This part closes the long side of a bonded table top, and helps its two steel skins to act together in shear. Distances are from the table's centre line.

- Skins: 188 mm apart, 1500 mm long, their edges at 500 mm. The part is glued between them.
- The core between the skins ends at 475 mm. It alone must set the top's thickness, so this part may not hold the skins apart.
- Ends: a short side wall is glued to the inner face at each end by a 2 mm thick edge, 179 mm high, which lies 742 to 744 mm from mid-length. Corner covers of 1 mm sheet wrap the outside; their inner faces are 1488 mm apart along the table.
- A flat damping sheet, 1426 × 110 mm, goes on the inner face.
- In view; it gets knocks and wiping. 600 a year.

Glue needs land on both skins, and a bare sheet edge has almost none. I therefore bend a channel from 2 mm DC01, which folds cleanly. Its 14 mm flanges point inwards and give about 11 mm of flat for the epoxy along each skin.

The back stands at 494 mm, 6 mm inside the skins' edges, which leaves room for the corner covers. The flanges end at 480 mm, 5 mm short of the core. A length of 1486 mm leaves 1 mm at each end inside the covers, and still laps 1 mm of each short wall's edge for the glue.

Height matters most. The channel is 187.6 mm high, so 0.2 mm of epoxy fills the gap at each skin and the core sets the thickness. A press brake does not hold that, so the flanges are bent 0.3 mm proud on each side and ground down.

The inner bend radius is 2 mm, one sheet thickness. The back stays flat and unpierced for the damping sheet. The outside is powder coated black, and the glue faces are masked.

The part in build123d (millimetres):

```python
"""Long wall, lying on its back: mid-length and mid-height are at the origin, the outer face is on z = 0, and the flanges point up, which is inwards in the table."""

from build123d import *

LENGTH = 1500
THICK = 200
SKIN = 6
COVER_T = 1
COVER_INSET = 5
WALL_T = 2
WALL_FLANGE = 14
GRINDING = 0.3
WALL_BOND = 0.2  # epoxy to each skin, so that the core alone sets the thickness
INNER_H = THICK - 2 * SKIN
WALL_H = INNER_H - 2 * WALL_BOND
BENT_H = WALL_H + 2 * GRINDING
WALL_X = LENGTH / 2 - COVER_INSET - COVER_T
LONG_WALL = 2 * (WALL_X - COVER_T)
UP = (Align.CENTER, Align.CENTER, Align.MIN)
length = LONG_WALL

with BuildPart() as p:
    with BuildSketch(Plane.YZ) as s:
        Rectangle(BENT_H, WALL_FLANGE, align=UP[1:])
        fillet(s.vertices().group_by(Axis.Y)[0], 2 * WALL_T)
        with Locations((0, WALL_T)):
            RectangleRounded(BENT_H - 2 * WALL_T, 2 * WALL_FLANGE, WALL_T, align=UP[1:], mode=Mode.SUBTRACT)
        Rectangle(WALL_H, WALL_FLANGE, align=UP[1:], mode=Mode.INTERSECT)
    extrude(amount=length / 2, both=True)

result = p.part
```
